On each side of a robot, one stub axle takes the motor's torque inside the hull and passes it to a wheel and to a chain outside.

All places are distances outward from the hull's middle, in mm:

- Motor-side sprocket: bore 25, keyway 8, at 41 to 60.
- Two 6205 bearings at 65 to 80 and 112 to 127, pressed on. The axle must be held both ways between them.
- Lip seal for a 30 mm shaft, at 136 to 143.
- Spacer and chain sprocket, bore 25, keyway 8, at 144 to 182; then a plain spacer to 235.
- Wheel hub: bore 25, keyway 8, at 235 to 307, drawn inward by a cap with an M10 screw.
- Torque: 103 N·m, 150 peak.
- Wheel load: 1.2 kN at 275.
- Water and grit outside the seal.
- 50 a year.

The wheel hangs 131 mm outside the last shoulder, so bending decides the steel. Where the 25 mm shaft leaves that shoulder, 1.2 kN gives 157 N·m. With the keyway taken off, that is about 125 MPa, and near 160 together with the peak torque. 42CrMo4 carries this with ample reserve for kerb knocks.

The axle is turned, then ground on the bearing seats, 25.01 mm for a light press, and on the 30 mm collar where the seal runs. The collar also stops the outer bearing at 127. A circlip groove, 23.9 by 1.3, ends at 65 and holds the inner one, so axle and bearings stay together as a unit.

The seal goes on last, from the wheel's end. Its lip is about 1 mm narrower than the collar until it is stretched, and a square edge at 144 would cut it. So the collar has a smooth lead-in there, 2 mm long and 1 mm deep, from 30 mm at 142 down to 28 mm at 144. The lip runs near the seal's middle, clear of the lead-in, and 1.5 mm of the collar's face is left to stop the spacer.

Three 8 mm keyways, 4 deep, serve the motor's sprocket, the outer sprocket and the wheel. The shaft ends at 306, 1 mm inside the hub's face, so the cap clamps the whole stack and not the shaft. The end is tapped M10, 22 deep.

The model, in build123d:

```python
"""Drive axle."""

import math
from build123d import *

Z = Vector(0, 0, 1)
PITCH = {3: 0.5, 4: 0.7, 5: 0.8, 6: 1, 8: 1.25, 10: 1.5, 12: 1.75, 16: 1.5, 22: 1.5, 24: 1.5, 25: 1.5}
SNUG = 0.01  # added to a shaft that a ball bearing is pressed onto, ISO 286 k5
TRACK = 550
WHEEL_HUB = (-40, 32)
AXLE_D = 25
B6205 = (25, 52, 15)
BEARINGS_Y = (65, 112)
SEAL = (30, 52, 7)
COLLAR_Y = (127, 144)
DRIVE_AXLE_IN = 35
WHEEL_Y = (TRACK / 2 + WHEEL_HUB[0], TRACK / 2 + WHEEL_HUB[1])
AXLE_KEYWAY, AXLE_KEY_FLOOR = (8, 15.8), 8.5  # DIN 6885: width, and floors in hub and shaft from the axis
AXLE_KEYS = [(163, 36), (268, 50)]
DRIVE_KEY = (50, 25)


def polar(radius, angle, centre=(0, 0)):
    return (centre[0] + radius * math.cos(math.radians(angle)), centre[1] + radius * math.sin(math.radians(angle)))


def aim(at, along, across=None):
    """The place at a point whose z runs along a direction, and whose x runs across."""
    return Location(Plane(origin=at, z_dir=along, x_dir=across))


def rounded_path(corners, radii, closed):
    """Lines from corner to corner, with an arc at each corner that has a radius."""
    stops = []
    for k, (corner, radius) in enumerate(zip(corners, radii)):
        if not radius:
            stops.append([corner])
            continue
        back, on = (corners[k - 1] - corner).normalized(), (corners[(k + 1) % len(corners)] - corner).normalized()
        half = math.acos(back.dot(on)) / 2
        crown = corner + (back + on).normalized() * (radius / math.sin(half) - radius)
        stops.append([corner + back * (radius / math.tan(half)), crown, corner + on * (radius / math.tan(half))])
    edges = [Edge.make_three_point_arc(*stop) for stop in stops if len(stop) == 3]
    edges += [Edge.make_line(a[-1], b[0]) for a, b in zip(stops, stops[1:] + stops[:closed]) if (a[-1] - b[0]).length > 1e-6]
    return Wire.combine(edges)[0]


def outline(*corners, on=Plane.XY):
    """A face from its corners: (x, y), or (x, y, radius)."""
    face = Face(rounded_path([Vector(c[0], c[1]) for c in corners], [c[2] if len(c) > 2 else 0 for c in corners], True))
    return on * (face if face.normal_at().Z > 0 else -face)


def around(*circles, on=Plane.XY):
    """The face inside a string laid anticlockwise round (x, y, radius) circles; it passes outside one of negative radius."""
    runs, edges = [], []
    for (x0, y0, r0), (x1, y1, r1) in zip(circles, circles[1:] + circles[:1]):
        normal = math.degrees(math.atan2(y1 - y0, x1 - x0) - math.acos((r0 - r1) / math.hypot(x1 - x0, y1 - y0)))
        runs.append(normal)
        edges.append(Edge.make_line(polar(r0, normal, (x0, y0)), polar(r1, normal, (x1, y1))))
    for k, (x, y, r) in enumerate(circles):
        sweep_angle = (runs[k] - runs[k - 1]) % math.copysign(360, r)
        if r:
            edges.append(Edge.make_three_point_arc(*(polar(r, runs[k - 1] + sweep_angle * f, (x, y)) for f in (0, 0.5, 1))))
    face = Face(Wire.combine(edges)[0])
    return on * (face if face.normal_at().Z > 0 else -face)


def boss(diameter, length, *starts, along=Z, mode=Mode.ADD):
    with Locations(*[aim(start, along) for start in starts or [(0, 0, 0)]]):
        Cylinder(diameter / 2, length, align=(Align.CENTER, Align.CENTER, Align.MIN), mode=mode)


def drill(diameter, *starts, along=Z, depth=None):
    """Holes right through, or flat-bottomed ones of a depth."""
    back = 0 if depth else 1000
    boss(diameter, depth or 2000, *[Vector(start) - along * back for start in starts or [(0, 0, 0)]], along=along, mode=Mode.SUBTRACT)


def cone_cut(diameter, depth, starts, along):
    with Locations(*[aim(start, along) for start in starts]):
        Cone(diameter / 2, 0, depth, align=(Align.CENTER, Align.CENTER, Align.MIN), mode=Mode.SUBTRACT)


def tap(size, depth, *starts, along=Z):
    """Blind tapped holes; the tapping drill runs two pitches further."""
    core, drilled = round(size - PITCH[size], 1), depth + 2 * PITCH[size]
    drill(size, *starts, along=along, depth=depth)
    drill(core, *starts, along=along, depth=drilled)
    cone_cut(core, 0.3 * core, [Vector(start) + along * drilled for start in starts], along)


def turned(*corners, at=Location(), mode=Mode.ADD):
    """A half section of (radius, z) corners, revolved."""
    revolve(at * outline(*corners, on=Plane.XZ), Axis.Z.located(at), mode=mode)


def slot(a, b, width, on=Plane.XY):
    return around((*a, width / 2), (*b, width / 2), on=on)


def key_seat(middle, length, width, floor):
    extrude(slot(*[(0, middle + step) for step in both((length - width) / 2)], width, Plane.YZ.offset(floor)), width, mode=Mode.SUBTRACT)


def both(half):
    return (-half, half)


inner = DRIVE_AXLE_IN
keys = [DRIVE_KEY, *AXLE_KEYS]

r, seat, collar, outer, groove = AXLE_D / 2, (B6205[0] + SNUG) / 2, SEAL[0] / 2, WHEEL_Y[1] - 1, BEARINGS_Y[0]
with BuildPart() as axle:
    turned((0, inner), (seat - 1, inner), (seat, inner + 1), (seat, groove - 1.3), (11.95, groove - 1.3), (11.95, groove), (seat, groove),  # DIN 471 groove
           (seat, COLLAR_Y[0]), (collar - 0.5, COLLAR_Y[0]), (collar, COLLAR_Y[0] + 1), (collar, COLLAR_Y[1] - 2), (collar - 1, COLLAR_Y[1]), (r, COLLAR_Y[1]),  # lead-in for the seal's lip
           (r, outer - 1), (r - 1, outer), (0, outer))
    for middle, length in keys:  # DIN 6885 keyways
        key_seat(middle, length, AXLE_KEYWAY[0], AXLE_KEY_FLOOR)
    tap(10, 22, (0, 0, outer), along=-Z)

result = axle.part
```
